- One of two links that make a grapple's jaws move together. 600 a year.
- Joins two pins 572.9 mm apart. Each pin runs in a pressed-in bush, 38 mm outside and 28 mm long.
- At each end the link works in a fork 29 mm wide.
- In the fork's gap a fixed collar, 63.5 mm across, sits 78.2 mm from the pin's centre. The link swings past it and mustn't touch.
- An O-ring, 38 mm inside with a 4 mm cord, seals each end of each bush against the fork.
- Load: 72 kN, in push or pull, when one jaw meets the load first.
- Works in mud and grit.

The fork leaves room for 25.4 mm plate with 1.8 mm at each side. A recess 48 mm wide and 1.4 mm deep round each bush gives the O-ring 3.2 mm of height, which squeezes its 4 mm cord by a fifth.

The collar limits the eyes. An end radius of 40 mm clears it by 6.5 mm. The eyes are 76 mm wide, so 72 kN over the net section beside the bush is about 77 MPa on average. The edge of the bore sees several times that, which is why I leave the eyes so much wider than the shank.

The shank is 44 mm wide and sees 64 MPa. In push it would buckle at about 290 kN, four times the load. Blends of 40 mm radius lead into the eyes.

S355 is strong enough. The outline is plasma cut; both bush seats are then bored in one set-up, because their spacing sets the jaws' timing.

The model, in build123d:

```python
"""Timing link."""

import math
from build123d import *

LINK_T = 25.4
CHAMFER = 1
PIVOT_X = 295
LOW_LINK_AT = (31, -72)
HIGH_LINK_AT = (-61, 49)  # keeps the jaws in step within 0.3 degrees
LINK_W, LINK_EYE_R, LINK_EYE_W, LINK_BLEND = 44, 40, 76, 40  # the two links carry one jaw's whole torque when the other meets the load first
LINK_BUSH_D = 38
LINK_SEAL_SEAT_D = 48
LINK_SEAL_SEAT_DEEP = 1.4
LINK_LOW = (PIVOT_X + LOW_LINK_AT[0], LOW_LINK_AT[1])
LINK_HIGH = (-PIVOT_X - HIGH_LINK_AT[0], HIGH_LINK_AT[1])
LINK_L = math.dist(LINK_LOW, LINK_HIGH)


def polar(radius, angle):
    return radius * math.cos(math.radians(angle)), radius * math.sin(math.radians(angle))


def bolt_circle(diameter, count, first=0):
    return [polar(diameter / 2, first + 360 * k / count) for k in range(count)]


def mouth(at, into):
    """The place of a hole that starts at a point and runs along a direction."""
    return Plane(origin=at, z_dir=-Vector(into)).location


def link_outline():
    with BuildSketch() as outline:
        Rectangle(LINK_L, LINK_W)
        with Locations(*bolt_circle(LINK_L, 2)):
            Circle(LINK_EYE_R)
        Rectangle(2 * LINK_L, LINK_EYE_W, mode=Mode.INTERSECT)  # flats to grip
        fillet([v for v in outline.vertices() if abs(abs(v.Y) - LINK_W / 2) < 0.01], LINK_BLEND)
    return outline.sketch


with BuildPart() as link:
    extrude(link_outline(), LINK_T / 2, both=True)
    for side in (1, -1):
        for x, y in bolt_circle(LINK_L, 2):
            with Locations(mouth((x, y, side * LINK_T / 2), (0, 0, -side))):
                Hole(LINK_SEAL_SEAT_D / 2, LINK_SEAL_SEAT_DEEP)
    with Locations(*[(x, y, LINK_T / 2 - LINK_SEAL_SEAT_DEEP) for x, y in bolt_circle(LINK_L, 2)]):
        CounterSinkHole(LINK_BUSH_D / 2, (LINK_BUSH_D + CHAMFER) / 2, counter_sink_angle=90)

result = link.part
```
